This piece is what a robot's tool changer grips: it stands on the gripper's plate and is drawn up into the robot half. Heights are from the face where the halves meet.
- It enters a 48.5 mm bore, 17.5 deep, with the axes up to 1 mm apart.
- Four 7 mm plungers, axes 10 mm up, close to radius 22.6 and open to 24.2. Their noses are cones at 40° to the plunger's axis, about 4 mm across at the tip.
- Together they pull with up to 3,800 N, over a million changes in greased, dusty air.
- The plate offers a seat 2.5 below the face, a 16 mm hole with a 0.7 mm chamfer, which clears a fillet at the pilot's root, and four M5 threads on a 25 mm circle. Screw heads are 8.5 mm across.
- A ball-end key must pass through to four screws on a 31.5 mm circle above, at 45° to the M5 threads.
- 1,200 a year.

Four small noses press on this piece a million times, so the lip must be hard and its bevel accurate. It is turned from 440C, hardened, ground and blackened. Threads in hard steel are avoided: all holes are plain, and the screws bite in the plate.

The lip is 48 mm across, 0.2 mm inside the open plungers on the radius, and overlaps the closed ones by 1.4 mm. Its underside slopes at 40° to lie along the noses, from a 43.8 mm neck. A 45° taper narrows the top to 43.4 mm, which catches 2.5 mm of misalignment.

The 35.5 mm bore just clears the screw heads, whose outer edges lie at radius 16.75, and the 0.8 mm fillet at its floor. The neck's wall is then 4.15 mm, and 3,800 N stresses it to only 7 MPa. A 15.98 mm pilot centres the piece. The key holes lie at radius 14.1, as a ball-end key can lean outward.

The part in FreeCAD (millimetres):

```python
"""Spigot."""

import FreeCAD as App
import Part
from FreeCAD import Vector
from math import cos, radians, sin, tan

ROOT_R = 0.6  # in the shoulders of hardened pieces
FLANGE_ANGLES = (45, 135, 225, 315)
GUIDE_PLAY = 0.02
RECESS_H = 2.5
SPIGOT_H, SPIGOT_BORE, NECK_R, LIP_R, TOP_R = 17, 35.5, 21.9, 24, 21.7
LIP_Z, BEVEL, LIP_ROUND = 13.2, 40, 0.3  # the lip's lower edge, and the slope of the locking bevel under it
NECK_Z = LIP_Z - (LIP_R - NECK_R) * tan(radians(BEVEL))
SPIGOT_FLOOR, FLOOR_FILLET, SPIGOT_HOLE, SPIGOT_PILOT_D, SPIGOT_PILOT_H = 4, 0.8, 8, 16, 3
SPIGOT_SCREW_R, SPIGOT_SCREW_ANGLES, SPIGOT_SCREW_HOLE = 12.5, range(0, 360, 90), 5.5
KEY_R, KEY_HOLE = 14.1, 5.5  # through floor and plate: a ball-end key reaches the robot flange's screws with the tool on


def polar(r, angle):
    return r * cos(radians(angle)), r * sin(radians(angle))


def above(r, angles, z=0):
    """Places on a circle of a face that looks up."""
    return [Vector(*polar(r, a), z) for a in angles]


def bore(d, depth, place):
    """A flat hole's body, down from a place."""
    return Part.makeCylinder(d / 2, depth, place, Vector(0, 0, -1))


def turned(points):
    """Revolves a closed (r, z) outline about z."""
    outline = Part.makePolygon([Vector(r, 0, z) for r, z in points + points[:1]])
    return Part.Face(outline).revolve(Vector(0, 0, 0), Vector(0, 0, 1), 360)


def rounds_at(shape, z):
    """The circular edges at one height, smallest first."""
    edges = [e for e in shape.Edges if isinstance(e.Curve, Part.Circle) and abs(e.CenterOfMass.z - z) < 0.01]
    return sorted(edges, key=lambda e: e.Curve.Radius)


pilot_r, pilot_z, floor_z = (SPIGOT_PILOT_D - GUIDE_PLAY) / 2, -RECESS_H - SPIGOT_PILOT_H, SPIGOT_FLOOR - RECESS_H
spigot = turned([(SPIGOT_HOLE / 2, pilot_z), (pilot_r - 0.5, pilot_z), (pilot_r, pilot_z + 0.5), (pilot_r, -RECESS_H), (NECK_R, -RECESS_H),
                 (NECK_R, NECK_Z), (LIP_R, LIP_Z), (LIP_R, SPIGOT_H - LIP_R + TOP_R), (TOP_R, SPIGOT_H),
                 (SPIGOT_BORE / 2, SPIGOT_H), (SPIGOT_BORE / 2, floor_z), (SPIGOT_HOLE / 2, floor_z)])
spigot = spigot.makeFillet(FLOOR_FILLET, [rounds_at(spigot, floor_z)[-1]])
spigot = spigot.makeFillet(ROOT_R, [rounds_at(spigot, -RECESS_H)[0]])
spigot = spigot.makeFillet(LIP_ROUND, rounds_at(spigot, LIP_Z))
for d, r, angles in ((SPIGOT_SCREW_HOLE, SPIGOT_SCREW_R, SPIGOT_SCREW_ANGLES), (KEY_HOLE, KEY_R, FLANGE_ANGLES)):
    for place in above(r, angles, floor_z):
        spigot = spigot.cut(bore(d, SPIGOT_FLOOR, place))

result = spigot
Part.show(result)
```
